- Closes the blind end of a twin-piston air actuator and leads air across it. Datum: x from the centre plane, y up from the base.
- Body end: 70 × 40, four M5 threads at (±10.5, 34) and (±27, 5), screws 16 long. Switch grooves open at both sides, at y = 11.5 and 25.5.
- Air arrives at (26.5, 32.5) and must reach (-12.5, 23.75); its opposite arrives at (-26.5, 32.5) and must reach (12.5, 13.25). The two never mix.
- A flat plate, 4.2 thick, with holes at those four points lies flush in this part, against the body. Two M2 × 6 screws at (0, 6) and (0, 31) hold it, heads sunk 1.2.
- A rubber cord, 1.6 mm, seals each way against the plate. Two ties, 1 mm thick, at x = ±8 join the two loops into one piece.
- 1.0 MPa, proof 1.5; 20 swings a minute.
- Length is tight: 18 mm at most beyond the body.
- Quantity: 5,000 a year.

Two bent air ways in a thin lid are awkward to drill and easy to cast, so this is an A380 die casting, 12 mm thick. Impregnation closes its pores.

Each channel is 3 wide and 3.5 deep below the plate, which leaves 4.3 mm of metal outside. The long runs lie 10.5 mm apart. That gives each channel a 1 mm wall up to the plate, then its own groove, and 1.5 mm of rib between the two grooves, slotted only for the two ties. The cord therefore has metal on both sides and can't be blown into a channel.

Squeeze depends on depth, so the pocket and the grooves are milled, not left as cast. Grooves 1.25 deep squeeze the 1.6 cord by 22%, and at 2 mm wide they are 80% full.

The pocket passes round four screw bosses. Heads sink 5.3 mm, the sides are notched for the switches, and spare cores thin the heavy places.

The model, in build123d:

```python
"""End cover. Each channel has a wall up to the plate, and outside that wall a groove all round for the seal.

Two short slots through the rib between the grooves take the seal's ties.
"""

import math
from collections import namedtuple
from build123d import *

Thread = namedtuple("Thread", "d pitch drill")
M2 = Thread(2, 0.4, 1.6)
DRILL_POINT = 140
LEAD = 0.3  # lead-in chamfer at threads, seats and spigots
BODY_W = 70
BODY_H = 40
GROOVE_SPAN = 65
GROOVE_PITCH = 14
BORE_Z = 18.5
PASSAGE_Y = 26.5
PASSAGE_Z = 32.5
CLEAR_M5 = 5.3
HEAD_BORE_M5 = 9
COVER_T, COVER_INSET, COVER_CORNER, COVER_EDGE, COVER_GROOVE_W = 12, 0.2, 1.2, 0.5, 4.5
OUTER_DRAFT, INNER_DRAFT, CHANNEL_DRAFT, CAST_STOCK = 1.5, 4, 6, 0.4
TOP_SCREW_AT, LOW_SCREW_AT, HEAD_SINK = (10.5, 34), (27, 5), 5.3
CORE_W = 3.2
CORE_R = 0.6
END_CORES = [(0, 35, 8, 3.4), (23.5, 14.2, 10, 7.4), (-12, 5.4, 17, 4), (12, 5.4, 17, 4)]  # x, y, width, height
GASKET_ROOM = 2
RECESS_DEPTH = 1.25
POCKET_W, POCKET_H, POCKET_R, BOSS_R = 65, 36, 2.5, 3.6
PLATE_T = 4.2  # the plate is faced to +0/-0.03 and its pocket milled to +0.03/-0
CHANNEL_W, CHANNEL_DEPTH, CHANNEL_KNEE_Y, CHANNEL_END_Y, CHANNEL_BEND = 3, 3.5, 20.5, 12.5, 6
CHANNEL_WALL, MIDDLE_RIB = 1, 1.5  # metal between a channel and its seal's groove, and between the two grooves
LOOP_W = CHANNEL_W + 2 * CHANNEL_WALL + GASKET_ROOM
CHANNEL_PITCH = LOOP_W + GASKET_ROOM + MIDDLE_RIB
TIE_X = 8
TIE_ROOM = 1.6
PLATE_SCREW_SPAN = 25
PLATE_THREAD = 4
PLATE_DRILL = 5
SIDES = (-1, 1)
DOWN = (Align.CENTER, Align.CENTER, Align.MAX)


def pair(x, y):
    return [(side * x, y) for side in SIDES]


def tan(angle):
    return math.tan(math.radians(angle))


GROOVES = [at for side in SIDES for at in pair(GROOVE_SPAN / 2, BORE_Z + side * GROOVE_PITCH / 2)]
TOP_SCREWS, LOW_SCREWS = pair(*TOP_SCREW_AT), pair(*LOW_SCREW_AT)
PLATE_SCREWS = [(0, BORE_Z + side * PLATE_SCREW_SPAN / 2) for side in SIDES]
CHANNELS = [[(side * PASSAGE_Y, PASSAGE_Z), (side * CHANNEL_KNEE_Y, level), (-side * CHANNEL_END_Y, level)]
            for side in SIDES for level in [BORE_Z + side * CHANNEL_PITCH / 2]]
TIES, TIE_L = pair(TIE_X, BORE_Z), CHANNEL_PITCH - LOOP_W


def tapped_hole(thread, depth, drilled=0, pointed=True):
    """A chamfered thread at each current location; a blind one has its tap drill's hole below it."""
    CounterSinkHole(thread.d / 2, thread.d / 2 + LEAD, depth, 90)
    if drilled:
        Hole(thread.drill / 2, drilled)
    if drilled and pointed:
        point = thread.drill / 2 / tan(DRILL_POINT / 2)
        with Locations((0, 0, -drilled)):
            Cone(0, thread.drill / 2, point, align=DOWN, mode=Mode.SUBTRACT)


def sharp_corners(sketch):
    """The vertices at which an outline is not tangent."""
    found = []
    for vertex in sketch.vertices():
        at = Vector(vertex)
        a, b = [edge % end for edge in sketch.edges() for end in (0, 1) if (edge @ end - at).length < 1e-4]
        if abs(a.dot(b)) < 0.999:
            found.append(vertex)
    return found


def level_edges(part, z):
    return part.edges().filter_by(Plane.XY).filter_by_position(Axis.Z, z - 0.01, z + 0.01)


def switch_notches(width):
    """Opens the four switch grooves to the sides of the current sketch."""
    for y, z in GROOVES:
        SlotCenterPoint((math.copysign(BODY_W / 2, y), z), (y, z), width, mode=Mode.SUBTRACT)


def cored_hole(d, depth):
    """A tapered cast lead for a hole of diameter d at each current location."""
    mouth = d / 2 - CAST_STOCK
    Cone(mouth - depth * tan(INNER_DRAFT), mouth, depth, align=DOWN, mode=Mode.SUBTRACT)


def cover_blank():
    """The casting before its pocket, channels and cores; stock lies on the face toward the body."""
    with BuildPart() as blank:
        with BuildSketch(Plane.XY.offset(-CAST_STOCK)):
            with Locations((0, BODY_H / 2)):
                RectangleRounded(BODY_W - 2 * COVER_INSET, BODY_H - 2 * COVER_INSET, COVER_CORNER)
            switch_notches(COVER_GROOVE_W)
        extrude(amount=COVER_T + CAST_STOCK, taper=OUTER_DRAFT)
        _, upright, outer = blank.edges().group_by(Axis.Z, tol_digits=1)
        fillet(outer + upright.filter_by_position(Axis.Y, BORE_Z - GROOVE_PITCH, BORE_Z + GROOVE_PITCH), COVER_EDGE)
        with BuildSketch(Plane.XY.offset(COVER_T)):
            for x, y in LOW_SCREWS:
                SlotCenterPoint((x, 0), (x, y), HEAD_BORE_M5 + 2 * HEAD_SINK * tan(OUTER_DRAFT))
        extrude(amount=-HEAD_SINK, taper=OUTER_DRAFT, mode=Mode.SUBTRACT)
        with Locations(Plane.XY.offset(COVER_T)), Locations(TOP_SCREWS):
            cored_hole(HEAD_BORE_M5, HEAD_SINK - CAST_STOCK)
        fillet(level_edges(blank, COVER_T - HEAD_SINK + CAST_STOCK), CORE_R)
    return blank.part


def face_and_drill_cover():
    split(bisect_by=Plane.XY, keep=Keep.TOP)
    with Locations(Plane.XY.offset(COVER_T)):
        with Locations(TOP_SCREWS):
            CounterBoreHole(CLEAR_M5 / 2, HEAD_BORE_M5 / 2, HEAD_SINK, COVER_T)
        with Locations(LOW_SCREWS):
            Hole(CLEAR_M5 / 2, COVER_T)


def pocket_outline(inset=0):
    """The end cover's pocket, which passes round the four screw bosses."""
    boss = BOSS_R + inset
    with BuildSketch() as outline:
        with Locations((0, BODY_H / 2)):
            Rectangle(POCKET_W - 2 * inset, POCKET_H - 2 * inset)
        for x, y in TOP_SCREWS:
            SlotCenterPoint((x, BODY_H), (x, y), 2 * boss, mode=Mode.SUBTRACT)
        x, y = LOW_SCREW_AT
        with Locations(pair(BODY_W / 2, 0)):
            RectangleRounded(2 * (BODY_W / 2 - x + boss), 2 * (y + boss), boss, mode=Mode.SUBTRACT)
        fillet(sharp_corners(outline), POCKET_R - inset)
    return outline.sketch


def channel_bands(width):
    with BuildSketch() as bands:
        for way in CHANNELS:
            with BuildLine(mode=Mode.PRIVATE) as middle:
                FilletPolyline(way, radius=CHANNEL_BEND)
            SlotArc(middle.wire(), width)
    return bands.sketch


def end_cover_casting():
    with BuildPart() as pocket:
        extrude(Pos(0, 0, -CAST_STOCK) * pocket_outline(CAST_STOCK), PLATE_T, taper=INNER_DRAFT)
        fillet(pocket.edges().group_by(Axis.Z)[-1], CORE_R)
    with BuildPart() as casting:
        add(cover_blank())
        add(pocket.part, mode=Mode.SUBTRACT)
        with BuildSketch(Plane.XY.offset(PLATE_T - CAST_STOCK)):
            add(channel_bands(CHANNEL_W))
            for x, y, w, h in END_CORES:
                with Locations((x, y)):
                    RectangleRounded(w, h, CORE_W / 2)
        extrude(amount=CHANNEL_DEPTH + CAST_STOCK, taper=CHANNEL_DRAFT, mode=Mode.SUBTRACT)
        fillet(level_edges(casting, PLATE_T + CHANNEL_DEPTH), CORE_R)
    return casting.part


with BuildPart() as cover:
    add(end_cover_casting())
    face_and_drill_cover()
    extrude(pocket_outline(), PLATE_T, mode=Mode.SUBTRACT)
    with BuildSketch(Plane.XY.offset(PLATE_T)):
        add(channel_bands(LOOP_W + GASKET_ROOM))
        add(channel_bands(LOOP_W - GASKET_ROOM), mode=Mode.SUBTRACT)
        with Locations(TIES):
            Rectangle(TIE_ROOM, TIE_L)
    extrude(amount=RECESS_DEPTH, mode=Mode.SUBTRACT)
    with Locations([Pos(x, y, PLATE_T) * Rot(180, 0, 0) for x, y in PLATE_SCREWS]):
        tapped_hole(M2, PLATE_THREAD, PLATE_DRILL)

result = cover.part
```
